- Closes the top of a six-sided control cabinet that stands in the rain; taken off for service.
- Datum: the cabinet's upright middle axis. The rim is flat, 24 mm wide, with three long sides whose outer edges lie 296 mm from the axis and three short ones at 394 mm, alternating every 60°.
- M4 threads in the rim: two on each long side, 282 mm from the axis and 200 mm to each side of its middle; one on each short side, 380 mm from the axis.
- A foam gasket, 22 mm wide and 3 mm thick, lies on the rim and should be squeezed to 2 mm.
- An earth wire with an M6 ring terminal ends under the middle, and needs bare metal there.
- No load but the gasket's pressure.
- 20 a year.

With a flat, closed rim and a soft gasket below, the lid can be a flat sheet without folds or welded corners. At 20 a year, one laser cut is the cheapest way to make it.

It is DC01, 2 mm thick, and weighs about 6 kg, so one person lifts it off. The outline lies 298 and 396 mm from the axis, 2 mm beyond the rim, and covers the gasket fully. Corners are rounded to 3 mm for the hands and the powder coat.

Fifteen holes of 4.5 mm give the M4 screws 0.25 mm of play all round. Nine match the threads that the brief gives the rim. The other six, two on each long side, 282 mm from the axis and 67 mm to each side of its middle, keep the foam squeezed. Without them the longest stretch between screws would be 400 mm, and that is too far. Even soft closed-cell foam, squeezed by a third, pushes back with about 20 kPa, which is 0.44 N on each mm of a gasket 22 mm wide. An 80 mm strip of the sheet, taken as a beam held fast at both screws, would bow by 0.44 × 400⁴ / (384 × 210 000 × 53) = 2.6 mm. That is more than the 1 mm of squeeze, so rain could get in. With the six, the longest stretch is the one round each corner, 186 mm along the gasket, and the same sum gives 0.12 mm. The rim's designer is asked for six more M4 threads at these places, and the gasket's designer for six more 4.5 mm holes. Whether the sheet presses the foam enough is still to be tested with water.

A 6 mm hole in the middle takes a pressed-in M6 stud with a flush head, for the earth wire. The stud's thread and a spot 15 mm across around it, on the lid's underside, are masked from the powder coat, so that the ring terminal lies on bare metal.

The model, in CadQuery:

```python
"""Lid."""

import math
import cadquery as cq

CLEAR = {3: 3.4, 4: 4.5, 5: 5.5, 6: 6.6, 8: 9, 10: 11}  # clearance holes
THIRDS, SIDES = (0, 120, 240), (-1, 1)
PAIR_TURN = 60  # degrees from a long side to the next short one
SHEET = 2
LONG_FACE, CORNER_FACE = (361, 290, 296), (450, 237, 394)
LID_SCREW_IN = 14
LID_SCREW_SIDES = (67, 200)  # to each side of a long side's middle; the inner ones keep the foam from bowing the sheet
PANEL_SCREW = 4
EARTH_STUD = 6


def point(angle, x, y):
    c, s = math.cos(math.radians(angle)), math.sin(math.radians(angle))
    return (x * c - y * s, x * s + y * c)


LONG_SIDES = THIRDS  # each looks along its own -y
CORNERS = [a + PAIR_TURN for a in THIRDS]


def six_sided(corner, side):
    """A triangle with cut corners, by the distances of its short and its long sides from the middle."""
    half = (corner - side * math.cos(math.radians(PAIR_TURN))) / math.sin(math.radians(PAIR_TURN))
    return [point(at, s * half, -side) for at in LONG_SIDES for s in SIDES]


LID_HOLES = [(side * x, LID_SCREW_IN - LONG_FACE[2]) for side in SIDES for x in LID_SCREW_SIDES]
CORNER_LID_HOLE = (0, LID_SCREW_IN - CORNER_FACE[2])
LID_SCREWS = [point(at, *hole) for sides, holes in ((LONG_SIDES, LID_HOLES), (CORNERS, [CORNER_LID_HOLE])) for at in sides for hole in holes]

lid = (
    cq.Workplane("XY")
    .polyline(six_sided(CORNER_FACE[2] + SHEET, LONG_FACE[2] + SHEET))
    .close()
    .extrude(SHEET)
    .edges("|Z")
    .fillet(3)
    .faces(">Z")
    .workplane(origin=(0, 0, SHEET))
    .pushPoints(LID_SCREWS)
    .hole(CLEAR[PANEL_SCREW])
    .faces(">Z")
    .workplane(origin=(0, 0, SHEET))
    .hole(EARTH_STUD)  # for the flush head of the earth stud
)

result = lid
```
